Two tension springs snap a breaker's contacts open and closed. Their upper hooks hang on this cross pin in the handle's yoke, and the same pin ends the handle's travel at ON. Distances are from the middle of the yoke.

- Yoke legs: 1.5 mm steel, outer faces at 15 mm, with reamed 2.97 mm holes. The pin must not work loose.
- Springs: 1.2 mm wire, hooks at 7.65 mm on each side. They must not wander along the pin.
- Spring pull: 66 N each at every snap, and about 80 N each if the handle is forced down while the mechanism is jammed at ON.
- ON stop: the edges of two side plates, from 11.8 to 13.3 mm. They take about 160 N together when the handle is forced.
- 10,000 operations in 40 °C air.
- 60,000 a year.

Bending under the springs decides the steel. Each spring pulls 6.6 mm in from the middle of a yoke leg, so 80 N gives 528 N mm. Where the hooks sit the pin is 2.5 mm across, and the stress is 528 / 1.53 = 345 MPa. I therefore use 23MnB4, hardened to 38 HRC, which also resists the plate edges that the pin strikes at ON.

The pin is 3 mm across and 30 mm long, flush with the yoke's outer faces. Ground to size, it has 0.03 mm of interference in the 2.97 mm holes and needs no clips. Chamfers of 0.3 mm lead it in.

Two rolled grooves, 1.4 mm wide, keep the 1.2 mm hooks in place. They are only 0.25 mm deep, because each cut takes strength from the most heavily bent part. The blank is made on a cold header, and the finished pin is blackened.

CAD program (build123d, mm):

```python
"""Anchor pin."""

from build123d import *

CUT = Mode.SUBTRACT
PIN_D = 3
LEAD_IN = 0.3
YOKE_W = 30
MAIN_SPRING_X = 7.65
HOOK_GROOVE_D = 2.5
HOOK_GROOVE_W = 1.4
length = YOKE_W

with BuildPart() as pin:
    Cylinder(PIN_D / 2, length)
    chamfer(pin.edges().filter_by(GeomType.CIRCLE), LEAD_IN)
    with Locations((0, 0, -MAIN_SPRING_X), (0, 0, MAIN_SPRING_X)):  # grooves for the hooks of the main springs
        Cylinder(PIN_D, HOOK_GROOVE_W, mode=CUT)
        Cylinder(HOOK_GROOVE_D / 2, HOOK_GROOVE_W)

result = pin.part
```
